- Closes the belt room in a robot's wrist ear against spatter and dust.
- Datum: bend axis on the ear's machined face; u runs toward the elbow, v upward.
- The ear's face is bounded by a 46 mm radius at the datum, an 18 mm radius round (40, 21.4), and a strip 46 mm wide whose round end is centred at u 114, with 12 mm blends.
- Openings in it: 69 mm diameter at the datum, 28.5 mm at (40, 21.4), a slot 32 mm wide whose round end is centred at u 114, and the zero pin's 4 mm hole at (-39.5, 0), which goes right through the ear.
- M3 threads, 8 mm deep: four at 40 mm radius, at 70, 145, 215 and 290°; four at (75, ±19.5) and (127.8, ±13.8).
- Pulleys end 1 mm below the face.
- It carries no load but knocks, and is removed to set the joint's zero.
- Yearly need: 400.

Since nothing stands above the ear's face, a flat sheet is enough. Laser cutting needs no tool, and the curved outline costs no more than a straight one.

The sheet follows the ear's own edge, 183 mm long and 92 mm high. This uses the full width of the rim for the gasket, which is only 7 mm beside the belt slot and less than 4 mm at the small round opening. It also leaves no ledge to gather spatter. The zero pin's hole is open at the ear's back, so the gasket must also close the 3 mm between it and the large opening.

Thickness is 3 mm. The pulleys turn only 1 mm below, and the longest stretch between screws is about 64 mm, so the sheet should not dent easily. 5052 aluminium keeps it light at the end of the arm.

Eight 3.4 mm holes match the threads. In the 7 mm rim each leaves 1.8 mm for the gasket on either side. The cover is tumbled to take off the cut's burr, then painted.

The part in CadQuery (millimetres):

```python
"""Flat cover. Over the twist belt, on the right ear. x is u and y is v; z = 0 is the outer side, and z = 3 lies on the ear's face."""

import math
import cadquery as cq

CLEAR = {3: 3.4, 4: 4.5, 5: 5.5, 6: 6.6, 8: 9, 10: 11}  # clearance holes


def polar(radius, angle):
    return radius * math.cos(math.radians(angle)), radius * math.sin(math.radians(angle))


def belt_line(circles):
    """The outline drawn taut round circles (u, v, radius), which are listed anticlockwise."""
    normals = [math.degrees(math.atan2(b[1] - a[1], b[0] - a[0]) - math.acos((a[2] - b[2]) / math.dist(a[:2], b[:2])))
               for a, b in zip(circles, circles[1:] + circles[:1])]

    def on(c, angle):
        u, v = polar(c[2], angle)
        return c[0] + u, c[1] + v

    line = cq.Workplane("XY").moveTo(*on(circles[0], normals[-1]))
    for k, c in enumerate(circles):
        first, last = normals[k - 1], normals[k]
        line = line.threePointArc(on(c, first + (last - first) % 360 / 2), on(c, last))
        line = line.lineTo(*on(circles[(k + 1) % len(circles)], last))
    return line.close()


BELT_PITCH = 3
BELT_BACK = 1.2
BELT_LINE = 0.38
WRIST_TEETH = 28
TWIST_APEX = 114
IDLER_BEARING, IDLER_THROW, IDLER_Y = (12, 21, 5), 3.25, (32, 40)  # 6801 on an eccentric in each ear, drawn backed off; half a turn presses the belt in 6.5
RIGHT_EAR = 46
BELT_SLOT = 16
BRIDGE_HALF = 23
IDLER_LOBE, EAR_BLEND = 18, 12  # round the right ear's idler; between each ear and the bridge
FLAT_COVER_THICK = 3


def ear(head, apex, thick):
    """An ear's plate: its head, and the boss round its belt along the bridge's side."""
    boss = cq.Workplane("XY").center(apex / 2, 0).slot2D(apex + 2 * BRIDGE_HALF, 2 * BRIDGE_HALF).extrude(thick)
    return (
        head.extrude(thick)
        .union(boss)
        .edges("|Z")
        .filter(lambda e: abs(abs(e.Center().y) - BRIDGE_HALF) < 0.001 and 0 < e.Center().x < apex - 1)
        .fillet(EAR_BLEND)
    )


def pulley_radius(teeth):
    return teeth * BELT_PITCH / math.pi / 2 - BELT_LINE


IDLER_Z = pulley_radius(WRIST_TEETH) + BELT_BACK + IDLER_BEARING[1] / 2 - IDLER_THROW
RIGHT_HEAD = belt_line([(0, 0, RIGHT_EAR), (IDLER_Y[1], IDLER_Z, IDLER_LOBE)])
RIM_MIDDLE = (BELT_SLOT + BRIDGE_HALF) / 2
RIGHT_COVER_POINTS = [polar(40, a) for a in (70, 145, 215, 290)] + [(u, side * v) for side in (-1, 1) for u, v in ((75, RIM_MIDDLE), (TWIST_APEX + polar(RIM_MIDDLE, 45)[0], polar(RIM_MIDDLE, 45)[1]))]

cover = (
    ear(RIGHT_HEAD, TWIST_APEX, FLAT_COVER_THICK)
    .faces(">Z")
    .workplane(origin=(0, 0, 0))
    .pushPoints(RIGHT_COVER_POINTS)
    .hole(CLEAR[3])
)

result = cover
```
